- Keeps one rotor of a small drone off walls; the user fits or removes it. Datum: flat top of the motor pod, on the rotor's axis; +x outward.
- Pod: three holes, 1.4 mm across and 4 deep, 7 mm from the axis at 0° and ±90°. The outer one suits a 1.7 x 6 mm tapping screw.
- Keep clear of a 6.4 mm tower on the axis, and of a motor hood from x = -7.8 inward.
- Blades: 70 mm radius. Tips pass between z = 19 and 21.4; nothing of them is below z = 14.
- Cover the outer quarter, 45° to each side of +x.
- A 2 N push anywhere must not reach the blades.
- At most 3 g each, since the craft has to lift four.
- 400,000 a year.

Three grams must reach 76 mm out and still resist 2 N, so the guard is a thin rim on three spokes, 32° apart. The material is polypropylene with 20% coupled glass fibre, of at least 3,500 MPa: still light, and 2.5 times as stiff as the plain grade with its 1,400 MPa.

The rim is 2 mm thick and 4 mm tall, spans 92° and leaves 5 mm to the tips. Its ends, beyond the last spokes, are softest: an estimated 2.3 mm/N in plain polypropylene and 0.9 in this grade, so 2 N inward uses 1.8 mm. This is to be tested. The rim's top is at z = 20 and overlaps only the lowest millimetre of the blades.

The spokes stay low under the blades and turn up at 72 mm, beyond the tips. They are 2 mm wide and taper from 5.4 mm deep at the hub, where bending is greatest, to 2.4 mm. A low wall on the hub ties them together.

An upward push lifts the spokes toward the blades, and this is what the glass fibre is for. At the rim's end the push falls mostly on the last spoke, which gives about 6 mm/N in plain polypropylene. There 2 N lifts it some 12 mm at the rim and 10 mm under the tips, where the blades pass only 8.6 mm above it. With the glass fibre the 10 mm become 10 x 1,400 / 3,500 = 4, which leaves 4.6 mm. The guard's 2.63 cm³ then weigh 2.7 g, at 1.04 g/cm³. This grade bends less before it breaks, so a knock is to be tested as well as the upward push.

The hub is a fork, open toward the hood. Two pegs stop it turning, and one screw holds it. The mould parts along the spokes' middle, so no side cores are needed.

The model, in CadQuery:

```python
"""Guard, of polypropylene with 20% coupled glass fibre: the plain grade would let the spokes rise into the blades."""

from math import atan2, cos, radians, sin, tan
import cadquery as cq

DRAFT = 0.7
PLAY = 0.1
LARGE = (1.7, 5, 1.4, 1.9, 3.4)
LEAD_IN = 0.3
GUARD_HOLES_R, GUARD_HUB = 7, (4.8, 10.4, 115)  # the forked hub's inner and outer radius and half angle
GUARD_PEG, GUARD_PEG_L, GUARD_HUB_T = 1.24, 2.4, 2
GUARD_WALL = (1.2, 6.5)  # the wall on the hub that ties the spokes
GUARD_R, GUARD_SPAN, GUARD_RIM, GUARD_RIM_Z = 76, 46, (2, 4), 18
SPOKE_W, SPOKE_ANGLE = 2, 32
SPOKE_DEPTHS, SPOKE_ROOT_Z, KNEE_Z, KNEE_R, SPOKE_RISE = (5.4, 2.4), 2.8, 9, 5, 66  # depths at hub and rim; the slope from the knee up
LEAN = tan(radians(DRAFT))


def post(d, tip, root):
    """A boss or cored hole, d across at height tip, that widens by the draft toward height root."""
    ends = (d / 2, d / 2 + abs(root - tip) * LEAN)
    low = cq.Vector(0, 0, min(tip, root))
    return cq.Workplane(obj=cq.Solid.makeCone(*(ends if tip < root else ends[::-1]), abs(root - tip), low))


def rod(d, low, high):
    """A straight pin or seat between two heights."""
    return cq.Workplane("XY", origin=(0, 0, low)).circle(d / 2).extrude(high - low)


KNEE_X = GUARD_R - (GUARD_RIM_Z - KNEE_Z) / tan(radians(SPOKE_RISE))
ROOT_X = GUARD_HUB[1] - GUARD_WALL[0] / 2
SLOPES = (atan2(KNEE_Z - SPOKE_ROOT_Z, KNEE_X - ROOT_X), radians(SPOKE_RISE))


def spoke_path():
    """From the hub's wall, rising under the blades to a knee beyond their tips, and steeply up to the rim."""
    low, high = SLOPES
    setback = KNEE_R * tan((high - low) / 2)
    return (
        cq.Workplane("XZ")
        .moveTo(ROOT_X, SPOKE_ROOT_Z)
        .lineTo(KNEE_X - setback * cos(low), KNEE_Z - setback * sin(low))
        .tangentArcPoint((KNEE_X + setback * cos(high), KNEE_Z + setback * sin(high)), relative=False)
        .lineTo(GUARD_R, GUARD_RIM_Z)
        .wire()
        .val()
    )


inner, outer, span = GUARD_HUB
sections = [
    cq.Wire.makeEllipse(
        depth / 2,
        SPOKE_W / 2,
        cq.Vector(x, 0, z),
        cq.Vector(cos(slope), 0, sin(slope)),
        cq.Vector(-sin(slope), 0, cos(slope)),
    )
    for depth, slope, (x, z) in zip(SPOKE_DEPTHS, SLOPES, ((ROOT_X, SPOKE_ROOT_Z), (GUARD_R, GUARD_RIM_Z)))
]
spoke = cq.Workplane(obj=cq.Solid.sweep_multi(sections, spoke_path()))

thick, tall = GUARD_WALL
guard = (
    cq.Workplane("XZ")
    .polyline([
        (inner, 0),
        (outer, 0),
        (outer, SPOKE_ROOT_Z),
        (outer - PLAY / 2, tall),
        (outer - thick + PLAY, tall),
        (outer - thick, GUARD_HUB_T),
        (inner, GUARD_HUB_T),
    ])
    .close()
    .revolve(2 * span, (0, 0), (0, 1))
    .rotate((0, 0, 0), (0, 0, 1), -span)
)
# the wall falls away toward the ends of the fork
fall = (
    cq.Workplane("XZ")
    .polyline([(-outer, GUARD_HUB_T), (-GUARD_HUB_T, GUARD_HUB_T), (GUARD_HOLES_R, tall), (-outer, tall)])
    .close()
    .extrude(outer + 1, both=True)
)
rim = (
    cq.Workplane("XZ")
    .moveTo(GUARD_R, GUARD_RIM_Z)
    .slot2D(*GUARD_RIM[::-1], 90)
    .revolve(2 * GUARD_SPAN, (0, 0), (0, 1))
    .rotate((0, 0, 0), (0, 0, 1), -GUARD_SPAN)
)
guard = guard.cut(fall).union(rim)
for angle in (-SPOKE_ANGLE, 0, SPOKE_ANGLE):
    guard = guard.union(spoke.rotate((0, 0, 0), (0, 0, 1), angle))

peg = post(GUARD_PEG, -GUARD_PEG_L, 0).faces("<Z").edges().chamfer(LEAD_IN)
for y in (GUARD_HOLES_R, -GUARD_HOLES_R):
    guard = guard.union(peg.translate((0, y, 0)))
guard = guard.cut(rod(LARGE[3], -1, GUARD_HUB_T + 1).translate((GUARD_HOLES_R, 0, 0)))

result = guard
```
